This part is the sprung body of a steered wheel unit. From the steering axis (x, y in mm) it joins:
a slewing ring below, 210 mm across, with twelve M8 screws on 187 mm; two guide sleeves on top at (-165, -165) and (165, 165), with 76 mm spigots and six M8 screws from below on 98 mm, each sliding on a fixed pole and bearing a spring of up to 3.2 kN (the first alone guides, the second only keeps the part from turning); a gearhead at (-127, 127), with a 60 mm nose and four M8 on 100 mm; an encoder at (127, -127), with a pilot of 36 x 10 mm, four M5 on 74 mm and a shaft that must reach 20 mm below the part's underside. Two 16 mm stop pins and two M12 x 1 switches stand at radius 125 mm, the pins 127.3 and the switches 116 degrees to either side of -y. There a 16 mm dog, which turns with the wheel, stands at straight ahead; the wheel steers 110 degrees each way and is stopped at 120. Cables pass down the axis. The wheel pushes up with 7.4 kN and sideways with 4.4 kN at the floor, 375 mm below. A fixed deck plate lies 15 mm under it, and it sinks 13 mm. 36 a year.

Everything that must mesh or run true meets here, so one plate carries all the seats. The slewing ring's recess and all the seats' bores are cut in one set-up, from below. The top face, on which the sleeves and the gearhead stand, is milled in a second, with the encoder's pocket.

I use 25 mm S355. The side force gives about 1.7 kN m at the guiding pole; with the spring load, a 120 mm wide arm sees about 160 MPa, and somewhat more beside its screw holes. The outline is a disc of 145 mm radius with arms to the poles, and arms 130 mm wide to gearhead and encoder, blended with 30 mm radii.

- The slewing ring sits in a recess 3 mm deep; a 152 mm hole inside it lets the cables through.
- The encoder is sunk 15 mm. That leaves 10 mm of plate, just its pilot's length, so the whole 20 mm shaft stands out below.
- The sleeve screws' heads lie in counterbores 9 mm deep, because only 2 mm stays free above the deck plate at the bottom of the travel.
- The stop pins' holes are reamed for a press fit.

The model, in build123d:

```python
"""Slider. Floats on the two poles, and carries the slewing ring, the steering gearhead and the encoder."""

import math
from collections import namedtuple
from build123d import *

PITCH = {3: 0.5, 4: 0.7, 5: 0.8, 6: 1.0, 8: 1.25, 10: 1.5, 12: 1.75, 16: 2.0, 20: 2.5, 24: 3.0}
CLEAR = {3: 3.4, 4: 4.5, 5: 5.5, 6: 6.6, 8: 9, 10: 11, 12: 13.5, 16: 17.5, 20: 22}
SEAT_PLAY = 0.16
DOWEL_PRESS = 0.03  # a hole that holds an m6 dowel is reamed so much under size
ENDS = (-1, 1)
UP, DOWN = (0, 0, 1), (0, 0, -1)
BASE = (Align.CENTER, Align.CENTER, Align.MIN)
PAD_T = 20
SWITCH_D = 12
SWITCH_PITCH = 1
FLOAT = 13
STEER_STOP = 120
DRIVE_PAD_Z = 340
DRIVE_PAD_TOP = DRIVE_PAD_Z + PAD_T
HEAD_Z = 302
HEAD_T = 20
HEAD_SEAT_DEPTH = 2
MODULE = 3
RING_TEETH = 96
PINION_TEETH = 24
GEAR_CENTRES = MODULE * (RING_TEETH + PINION_TEETH) / 2
RING_W = 27
RING_BOSS = 3
RING_Z = HEAD_Z + HEAD_T - HEAD_SEAT_DEPTH + RING_BOSS
SLEW_D = 210
SLEW_H = 25
SLEW_OUTER_PCD = 187
SLEW_HOLES = 12
SLEW_Z, SLEW_RECESS = RING_Z + RING_W + RING_BOSS, 3
SLIDER_Z, SLIDER_T, SLIDER_R, SLIDER_BORE = SLEW_Z + SLEW_H - SLEW_RECESS, 25, 145, 152
POLE_ARM_W, GEAR_ARM_W = 120, 130
DOG_R = 125
DOG_D = 16
STOP_ANGLE = STEER_STOP + 2 * math.degrees(math.asin(DOG_D / 2 / DOG_R))
LIMIT_ANGLE = 116  # the dog's edge trips the switch 4 degrees earlier, between the end of the range and the stop
POLE_AT = 165
POLES = [(s * POLE_AT, s * POLE_AT) for s in ENDS]
COLLAR_H = 8
BUSH_FLANGE_T = 3
SLEEVE_D = 76
SLEEVE_PCD = 98
SLEEVE_Z = DRIVE_PAD_TOP + COLLAR_H + FLOAT + BUSH_FLANGE_T
GEARHEAD_ANGLE, FEEDBACK_ANGLE = 135, 315
GEARHEAD_PCD = 100
NOSE_D = 60
FEEDBACK_PILOT = 36
FEEDBACK_PCD = 74
FEEDBACK_POCKET = 92
FEEDBACK_SINK = 15
Bore = namedtuple("Bore", "at way d depth kind pitch", defaults=("plain", None))  # kind: plain, ream, tap, blind tap


def polar(r, degrees):
    return r * math.cos(math.radians(degrees)), r * math.sin(math.radians(degrees))


def circle_of(pcd, count, start=0.0, centre=(0, 0)):
    return [tuple(c + v for c, v in zip(centre, polar(pcd / 2, start + 360 * k / count))) for k in range(count)]


def from_top(spots, top, d, kind="plain", depth=None, pitch=None):
    """Holes down from a face at z = top, through to z = 0 unless a depth is given."""
    return [Bore((x, y, top), DOWN, d, depth or top, kind, pitch) for x, y in spots]


GEARHEAD_AT, FEEDBACK_AT = polar(GEAR_CENTRES, GEARHEAD_ANGLE), polar(GEAR_CENTRES, FEEDBACK_ANGLE)
STOP_PINS = [polar(DOG_R, 270 + s * STOP_ANGLE) for s in ENDS]
LIMIT_SWITCHES = [polar(DOG_R, 270 + s * LIMIT_ANGLE) for s in ENDS]
SLEW_SCREWS = circle_of(SLEW_OUTER_PCD, SLEW_HOLES, 15)
SLEEVE_SCREWS = circle_of(SLEEVE_PCD, 6, 30)
GEARHEAD_SCREWS = circle_of(GEARHEAD_PCD, 4)
FEEDBACK_SCREWS = circle_of(FEEDBACK_PCD, 4, 45)
SLIDER_CLAMPS = circle_of(250, 4, 0)[1::2] + [polar(150, a) for a in (45, 225)]  # tooling holes


def about(centre, spots):
    return [(centre[0] + x, centre[1] + y) for x, y in spots]


SLIDER_HOLES = (
    from_top(SLIDER_CLAMPS, SLIDER_T, CLEAR[8]) + from_top(STOP_PINS, SLIDER_T, DOG_D - DOWEL_PRESS, "ream")
    + from_top(LIMIT_SWITCHES, SLIDER_T, SWITCH_D, "tap", pitch=SWITCH_PITCH) + from_top(SLEW_SCREWS + about(GEARHEAD_AT, GEARHEAD_SCREWS), SLIDER_T, 8, "tap")
    + [Bore((x, y, 0), UP, 5, SLIDER_T - FEEDBACK_SINK, "tap") for x, y in about(FEEDBACK_AT, FEEDBACK_SCREWS)])
SLEEVE_COUNTERBORE = (14, SLEEVE_Z - SLIDER_Z)


def drill(holes):
    """Cuts a list of holes into the part in hand."""
    for d, depth, kind in dict.fromkeys(hole[2:5] for hole in holes):
        with Locations(*[Plane(hole.at, z_dir=hole.way) for hole in holes if hole[2:5] == (d, depth, kind)]):
            Cylinder(d / 2, depth, align=BASE, mode=Mode.SUBTRACT)
            if kind == "blind tap":
                Cylinder((d - PITCH[d]) / 2, depth + 3 * PITCH[d], align=BASE, mode=Mode.SUBTRACT)


def bore(d, z0, z1, spots=((0, 0),)):
    with Locations(*[(x, y, z0) for x, y in spots]):
        Cylinder(d / 2, z1 - z0, align=BASE, mode=Mode.SUBTRACT)


SLIDER_SEATS = [(pole, SLEEVE_D) for pole in POLES] + [(GEARHEAD_AT, NOSE_D), (FEEDBACK_AT, FEEDBACK_PILOT)]


def slider_outline():
    with BuildSketch() as shape:
        Circle(SLIDER_R)
        SlotCenterPoint((0, 0), POLES[1], POLE_ARM_W)
        SlotCenterPoint((0, 0), GEARHEAD_AT, GEAR_ARM_W)
        fillet([v for v in shape.vertices() if abs(math.hypot(v.X, v.Y) - SLIDER_R) < 0.01 and abs(v.Y) > 1], 30)
        Circle(SLIDER_BORE / 2, mode=Mode.SUBTRACT)
    return shape.sketch


with BuildPart() as slider:
    extrude(slider_outline(), SLIDER_T)
    bore(SLEW_D + SEAT_PLAY, 0, SLEW_RECESS)
    bore(FEEDBACK_POCKET, SLIDER_T - FEEDBACK_SINK, SLIDER_T, [FEEDBACK_AT])
    for at, d in SLIDER_SEATS:
        bore(d, 0, SLIDER_T, [at])
    for pole in POLES:
        bore(CLEAR[8], 0, SLIDER_T, about(pole, SLEEVE_SCREWS))
        bore(SLEEVE_COUNTERBORE[0], 0, SLEEVE_COUNTERBORE[1], about(pole, SLEEVE_SCREWS))
    drill(SLIDER_HOLES)

result = slider.part
```
